Please design the crank that turns a lift's cross shaft into the push of a rod. From the shaft's axis, the crank pin lies 30 mm out. The pin is 16 mm and pressed in, with its seat ground to 16.04 mm; its rod runs on the outer side, its middle 8 mm off the crank's face. The shaft end is ground to 30.01 mm, with a seat 21 mm long beyond the bearing and a keyway for an 8 x 7 key, 4 mm deep in the shaft. On the inner side the crank must hold the inner ring of a spherical roller bearing, 30 x 62 x 25, without rubbing on its outer ring or the 74 mm housing. The rod pushes with up to 7.2 kN, and the torque reaches 210 N·m. The crank swings through 135 degrees and must stay in step with its partner at the shaft's other end. One per machine, 1,500 a year.

The torque must pass without play, or the lift would rise unevenly. I bore the hub 29.96 mm, an interference of 0.05. In a hub 54 mm across, that presses with about 119 MPa and holds some 400 N·m at a friction of 0.12, before the keyway's loss. The key sets the angle and stands by as a second path.

The body is a 20 mm thick band round two circles, 27 mm in radius at the shaft and 18 at the pin. That leaves 7 mm between bore and pin seat. The keyway is on the far side from the pin, so it doesn't thin that wall; 8.7 mm remains behind it. A hub of 38 mm stands 1 mm proud and touches only the bearing's inner ring.

Pre-hardened 42CrMo4 flat bar is milled to shape. Bore and pin seat are cut in one set-up to hold the 30 mm throw, and then the keyway is broached.

The part in build123d (millimetres):

```python
"""Crank."""

from functools import cache
from math import acos, atan2, cos, degrees, dist, radians, sin
from build123d import *

UP = (0, 0, 1)
LEAD_IN = 0.5
CRANK_T = 20
THROW = 30
CRANK_HUB_R = 27
LINK_PIN_D = 16
BIG_EYE_R = 18
PRESS = 0.04
PLAY = 0.3
BEARING = (30, 62, 25)  # spherical roller bearing: bore, outer diameter, width
CRANK_KEY = (8, 7, 4)


def polar(r, angle, centre=(0, 0)):
    return (centre[0] + r * cos(radians(angle)), centre[1] + r * sin(radians(angle)))


def heading(a, b):
    return degrees(atan2(b[1] - a[1], b[0] - a[0]))


def on(point, way=UP, across=None):
    """A place whose z points along way."""
    return Location(Plane(point, x_dir=across, z_dir=way))


def outline(points, radius=0, plane=Plane.XY):
    """A polygon with round corners."""
    with BuildSketch(plane) as sketch:
        with BuildLine():
            FilletPolyline(*points, radius=radius, close=True) if radius else Polyline(*points, close=True)
        make_face()
    return sketch.sketch


def wrapped(*circles):
    """The outline of a band round circles (x, y, r), counter-clockwise; a negative radius makes a hollow."""
    pairs = list(zip(circles, circles[1:] + circles[:1]))
    normals = [heading(a, b) - degrees(acos((a[2] - b[2]) / dist(a[:2], b[:2]))) for a, b in pairs]
    with BuildSketch() as sketch:
        with BuildLine():
            for k, (a, b) in enumerate(pairs):
                Line(polar(a[2], normals[k], a), polar(b[2], normals[k], b))
                sweep = (normals[k] - normals[k - 1]) % 360 - (360 if a[2] < 0 else 0)
                ThreePointArc(*(polar(a[2], normals[k - 1] + f * sweep, a) for f in (0, 0.5, 1)))
        make_face()
    return sketch.sketch


def rod(d, z0, z1, at=(0, 0)):
    return Solid.make_cylinder(d / 2, abs(z1 - z0), Plane((*at, min(z0, z1))))


def block(x, y, z):
    """A box between pairs of coordinates."""
    return Solid.make_box(*(abs(b - a) for a, b in (x, y, z)), Plane((min(x), min(y), min(z))))


@cache
def hole(d, depth, sink=0, counterbore=None, blind=False):
    """A hole down from z = 0, with a countersink's diameter or a counterbore's (diameter, depth); a blind one ends in the drill's point."""
    r = d / 2
    mouth = [(sink / 2, 0), (r, r - sink / 2)] if sink else [(r, 0)]
    if counterbore:
        mouth = [(counterbore[0] / 2, 0), (counterbore[0] / 2, -counterbore[1]), (r, -counterbore[1])]
    return Solid.revolve(outline([(0, 0), *mouth, (r, -depth), (0, -depth - 0.6 * r * blind)], plane=Plane.XZ).face(), 360, Axis.Z)


def drill(places, d, depth, **mouth):
    add([hole(d, depth, **mouth).moved(place) for place in places], mode=Mode.SUBTRACT)


def at_height(points, z, way=UP):
    return [on((*p, z), way) for p in points]


def keyway_reach(d, key):
    return d / 2 + key[1] - key[2] + PLAY


def keyway(d, key, z):
    """Cuts a hub's keyway on +x."""
    add(block((0, keyway_reach(d, key)), (-key[0] / 2, key[0] / 2), z), mode=Mode.SUBTRACT)


CRANK_BORE = BEARING[0] - PRESS
CRANK_HUB_D = 38


def crank_features():
    """The hub that bears on the bearing, the bore with its keyway, and the seat of the crank pin."""
    add(rod(CRANK_HUB_D, -1, 0))
    drill(at_height([(0, 0)], CRANK_T), CRANK_BORE, CRANK_T + 1, sink=CRANK_BORE + 2 * LEAD_IN)
    drill(at_height([(-THROW, 0)], CRANK_T), LINK_PIN_D, CRANK_T + 1)
    keyway(BEARING[0], CRANK_KEY, (-1, CRANK_T))


def crank_outline():
    return wrapped((0, 0, CRANK_HUB_R), (-THROW, 0, BIG_EYE_R))


with BuildPart() as part:
    extrude(crank_outline(), CRANK_T, dir=UP)
    crank_features()

result = part.part
```
